A swing cylinder in a prosthetic shin hangs on two screwed-in pivot pins, one from each side, and this part anchors a pin in the shin's moulded plastic wall. Measured outward from the mid-plane, the wall runs from 22.5 to a flat spot face at 26 mm, 24 mm across, with a 14 mm hole through it. The pin has an M10 × 1 thread, and its 8 mm journal carries the cylinder at about 11 mm. A plastic thrust washer, 16 mm across, ends at 16.95 mm and needs a face to run against with about 0.1 mm of play. The cylinder pushes and pulls with up to 400 N, shared by both sides, thousands of times a day. Sweat and splashes reach it, and 2,000 are needed a year.

Each side takes 200 N, about 13 mm inboard of the wall's middle, so the insert must resist 2.6 N m of tilting as well as the push. A plain bush in 3.5 mm of plastic would work loose. I give it a 23.5 mm flange, 2.8 mm thick, that lies on the spot face and spreads the tilt.

The barrel is 13.9 mm, which leaves 0.05 mm all round for adhesive. On the wall, 200 N over 14 × 3.5 mm is only 4 MPa. The barrel runs in to 17.05 mm, where its end is the thrust washer's face, so no separate spacer is needed. The M10 × 1 thread goes right through, 11.75 mm long, so the pin can be removed for service without wearing the plastic.

It is a round part in a wet place: turned from 303 stainless, with the flange's outer edge rounded by 1.5 mm.

The part in FreeCAD (millimetres):

```python
"""Pivot insert. z = 0 is the wall's spot face, 26 mm from the mid-plane; z runs outward."""

import FreeCAD as App
import Part
from FreeCAD import Vector

LEAD = 0.4  # lead-in chamfers
BOSS_X = 26
TIE = 11.3
TIE_R = 4
WASHER_T = 1.6
BLOCK_X = TIE + TIE_R
INSERT_D, INSERT_X, INSERT_FLANGE, INSERT_T, PIVOT_THREAD = 14, BLOCK_X + WASHER_T + 0.15, 23.5, 2.8, 10

bottom = INSERT_X - BOSS_X

shank = Part.makeCylinder(INSERT_D / 2 - 0.05, -bottom, Vector(0, 0, bottom))
shank = shank.makeChamfer(LEAD, [e for e in shank.Edges if abs(e.CenterOfMass.z - bottom) < 1e-4])

flange = Part.makeCylinder(INSERT_FLANGE / 2, INSERT_T)
flange = flange.makeFillet(1.5, [e for e in flange.Edges if abs(e.CenterOfMass.z - INSERT_T) < 1e-4])

bore = Part.makeCylinder(PIVOT_THREAD / 2, INSERT_T - bottom + 2, Vector(0, 0, bottom - 1))

result = shank.fuse(flange).cut(bore).removeSplitter()
Part.show(result)
```
